Parents turn a toy robot on, and choose quiet or loud, with a small slider on its back. This piece is what their finger moves. Heights are in mm outward from the top of the switch body; lengths run along the slide.

- The switch's own slider is 2 long and 1.6 wide, and ends at height 2.95. It moves 4 in all, 2 each side of the middle.
- The shell leaves a channel 14.25 long and 4.9 wide over the switch, with its ceiling at 1.5.
- A slot 8.5 long and 3.6 wide, centred over the switch, leads from the channel to the outside at 3.7.
- It has to be placed on the slider before the switch goes into the shell, and a toddler must not be able to pull it out.
- 100,000 a year.

A cap that is wider inside than the slot cannot be pulled out, and needs no glue or snap. So it is a flange with a knob on it, moulded in ABS in a simple two-part mould.

The flange is 9.5 × 4.5 mm and 1.2 mm thick, with 0.15 mm free above and below it in the channel. It is 0.9 mm wider than the slot. At either end of travel it reaches 6.75 mm from the middle, just inside the channel's 7.1 mm. That length leaves 1.5 mm of the slot uncovered at the far end, which I accept.

The knob is 3.8 × 3.2 mm, so it clears the slot's ends by 0.35 mm at full travel. It stands 1.25 mm out of the back: enough for a fingertip, little for a child to grip. Its top edge is chamfered.

A socket of 2.1 × 1.7 mm, reaching to height 3, slips over the slider with 0.1 mm of play.

CAD program (build123d, mm):

```python
"""Switch cap."""

from functools import cache
from build123d import *

SWITCH_L = 14
SWITCH_W = 6
SWITCH_TRAVEL = 4
SWITCH_KNOB = (3.8, 3.2)


@cache
def make_switch_cap():
    """It slips over the slider, and its flange is shut in between the switch and the shell."""
    with BuildPart() as cap:
        with BuildSketch(Plane.XY.offset(0.15)):
            RectangleRounded(SWITCH_L - SWITCH_TRAVEL - 0.5, SWITCH_W - 1.5, 0.6)
        extrude(amount=1.2)
        with BuildSketch(Plane.XY.offset(1.35)):
            RectangleRounded(*SWITCH_KNOB, 0.5)
        extrude(amount=3.6, taper=0.6)
        chamfer(cap.faces().sort_by(Axis.Z)[-1].edges(), 0.4)
        Box(2.1, 1.7, 6, mode=Mode.SUBTRACT)
    return cap.part


result = make_switch_cap()
```
